A dispenser's needle bar hangs in front of a wall, and its lift is behind. This arm joins them through an upright slot. Datum: the wall's front face and the arm's centre line.

- Behind: the lift's slide has an upright groove, 6.05 wide, its floor 19.56 mm behind the datum, with 3.4 mm holes 3 mm above and below centre.
- Between: the slot is 8 mm wide. A loose cover strip with a 6.2 x 12.2 mm eye rides on the arm just behind the wall. The arm is put in from the front.
- In front: the bar's tail is 12 high, lies 1 to 6 mm left of centre, and reaches from 20 to 3 mm before the wall. It has tapped M3 holes at 14 and 6.3 mm.
- Load: 45 N sideways at the needle tips, 58 mm before the wall and 77.5 mm below centre.
- Splashes.
- 200 a year.

The arm must pass an eye of 6.2 x 12.2 mm, so from the wall back it is a plain 6 x 12 mm bar. Its heel fits the slide's groove, which keeps it from twisting, and takes two M3 screws in blind tapped holes.

In front the arm steps out to a head 7 mm thick, which laps the tail of the needle bar. Two countersunk M3 screws hold the lap with their heads flush. The head ends 0.8 mm before the wall, so it does not scrape as the comb travels.

At the heel, 45 N gives 45 x 77.6 = 3.5 N m of bending. Over a section modulus of 72 mm³ that is 48 MPa, and the low needle tips add about 33 MPa of shear in twist. Aluminium 7075-T6 carries both with a wide reserve. It is milled in three set-ups and anodised against splashes.

CAD program (OpenSCAD, mm):

```openscad
// Comb arm. Of one section from the wall to the slide, so that it passes the cover strip's eye.

$fn = 96;
eps = 0.01;

SKIN = 1.21;
SEAM = 0.2;
LEAD_IN = 0.5;
CLEAR = 3.4;  // M3
UPRIGHT_T = 6.35;
REAR = SKIN + UPRIGHT_T;  // the back of the plate that stands behind the wall
RAIL_H = 13;
GROOVE_DEEP = 1;
RAIL_BED = REAR - GROOVE_DEEP;
BLOCK = RAIL_BED + RAIL_H;  // the floor of the slide's groove, where the heel seats
BAR_S = 12;
BAR_ROOT = -20;
// the arm's head laps the bar in front of the wall
LAP_SCREWS = [-14, -6.3];
LAP_X = -1;
LAP_END = -3;
HEAD_END = -0.8;
ARM_T = 6;
ARM_PITCH = 6;

TAP_DRILL = 2.5;  // M3
RUN_OUT = 1.5;  // drilled length under a blind thread

ARM_TAP = 8.5;
SINK_D = 6.8;  // the countersink is for an ISO 10642 M3 head

h = BAR_S / 2;

// A blind thread that goes down from z = 0; it ends in the drill's point.
module tapped(d, drill, depth) {
    rotate_extrude()
        polygon([
            [0, eps],
            [d / 2, eps],
            [d / 2, -depth],
            [drill / 2, -depth],
            [drill / 2, -depth - RUN_OUT],
            [0, -depth - RUN_OUT - 0.3 * drill]
        ]);
}

// A 90 degree countersunk hole that goes down from z = 0.
module countersunk(d, sink_d, depth) {
    rotate_extrude()
        polygon([
            [0, eps],
            [sink_d / 2 + eps, eps],
            [d / 2, -(sink_d - d) / 2],
            [d / 2, -depth],
            [0, -depth]
        ]);
}

// Side view of the arm, with its heel's corners rounded.
module outline() {
    hull() {
        translate([BAR_ROOT + SEAM, -h])
            square([1, BAR_S]);
        for (s = [-1, 1])
            translate([BLOCK - LEAD_IN, s * (h - LEAD_IN)])
                circle(LEAD_IN);
    }
}

difference() {
    union() {
        rotate([90, 0, 90])
            linear_extrude(ARM_T, center = true)
                outline();
        translate([0, BAR_ROOT + SEAM, -h])
            cube([h, HEAD_END - BAR_ROOT - SEAM, BAR_S]);
    }

    // lap on the bar
    translate([LAP_X - ARM_T, LAP_END + SEAM - 40, -h - eps])
        cube([ARM_T, 40, BAR_S + 2 * eps]);

    // lap screws
    for (y = LAP_SCREWS)
        translate([h, y, 0])
            rotate([0, 90, 0])
                countersunk(CLEAR, SINK_D, h - LAP_X + 1);

    // heel screws
    for (s = [-1, 1])
        translate([0, BLOCK, s * ARM_PITCH / 2])
            rotate([-90, 0, 0])
                tapped(3, TAP_DRILL, ARM_TAP);
}
```
